- Side plate for the fixed half of an air-driven hinge. It carries the pivot and stops the swing.
- Datum: the pivot axis, with the fixed link along +x.
- It lies on a collar's flat seat, 24 mm high and ending at x = 33. Two 3 mm pegs, 1.8 mm high, stand on the seat at x = 21 and 29.
- The pivot runs in a plastic bush: 5.5 mm body, 9.5 mm flange 0.75 mm thick on the plate's outer face.
- The moving hinge plate runs 3 mm outside the seat.
- The moving half has stop faces 27° either side of its own centreline, from 12.3 to 26.4 mm radius. They must land on this plate at 103° each way from straight.
- Loads: 90 N on the pivot; 1.1 N·m at the stop, shared by two plates.
- Indoors. 20 a year.

The stop angle sets the outline. With the links 180 − 103 = 77° apart and the moving face at 27°, this plate's flanks must lie at 50° to its centreline. They run out to 21 mm radius, so contact covers 8.7 mm of a 2 mm edge, or 17 mm². The stop load is 1,100 / 16.7 / 2 = 33 N a plate, which is 1.9 MPa.

I use 2 mm polycarbonate, which takes knocks at the stop without cracking. It leaves 0.25 mm between the bush's flange and the moving plate. Every feature goes straight through, so the plate is routed from sheet with a 2 mm cutter, as a laser chars polycarbonate this thick, and only the 5.5 mm bush seat is reamed. The cutter leaves a 1 mm radius where boss and flank meet; it ends 8 mm from the axis, and the stop contact begins at 12.3 mm. A boss of 7 mm radius backs the whole flange. The 90 N pivot load gives 90 / (5.5 × 2) = 8.2 MPa in the seat.

The arm is 26 mm wide and covers the collar's seat. Its 3.2 mm holes drop over the pegs with a little play, so that the pivot hole can set the position while the glue cures.

The model, in build123d:

```python
"""Inner cheek."""

import math
from build123d import *

SWING = 103  # of the hinge, each way from straight
LINK_START = 33  # from a joint axis to the end of a link
WEDGE = 27  # from the moving half's centreline to each of its stop faces
CHEEK_T = 2
CHEEK_ARM_W = 26
CHEEK_BOSS_R = 7
STOP_FLANK = 180 - SWING - WEDGE  # this plate's shoulders meet the moving half's stop faces at this angle
STOP_R, STOP_BACK = 21, 17  # a shoulder bears out to this radius, 17 mm2 on each cheek, and runs back into the arm here
PEG_CLEAR = 3.2
PEG_X = (21, 29)
BUSH_D = 5.5


def cos(angle):
    return math.cos(math.radians(angle))


def sin(angle):
    return math.sin(math.radians(angle))


def inner_cheek_outline():
    side = [(STOP_R * cos(STOP_FLANK), STOP_R * sin(STOP_FLANK)), (STOP_BACK, CHEEK_ARM_W / 2), (LINK_START, CHEEK_ARM_W / 2)]
    with BuildSketch() as outline:
        Circle(CHEEK_BOSS_R)
        Polygon((0, 0), *[(x, -y) for x, y in side], *side[::-1], align=None)
        fillet(outline.vertices().group_by(Axis.X)[-1], 2)
    return outline.sketch


outline = inner_cheek_outline()
bore = BUSH_D
lead_in = 0

with BuildPart() as plate:
    extrude(outline, amount=CHEEK_T, dir=(0, 0, 1))
    if lead_in:
        chamfer(plate.faces().sort_by(Axis.Z)[0].edges(), lead_in)
    Hole(bore / 2)
    with Locations(*[(x, 0) for x in PEG_X]):
        Hole(PEG_CLEAR / 2)

result = plate.part
```
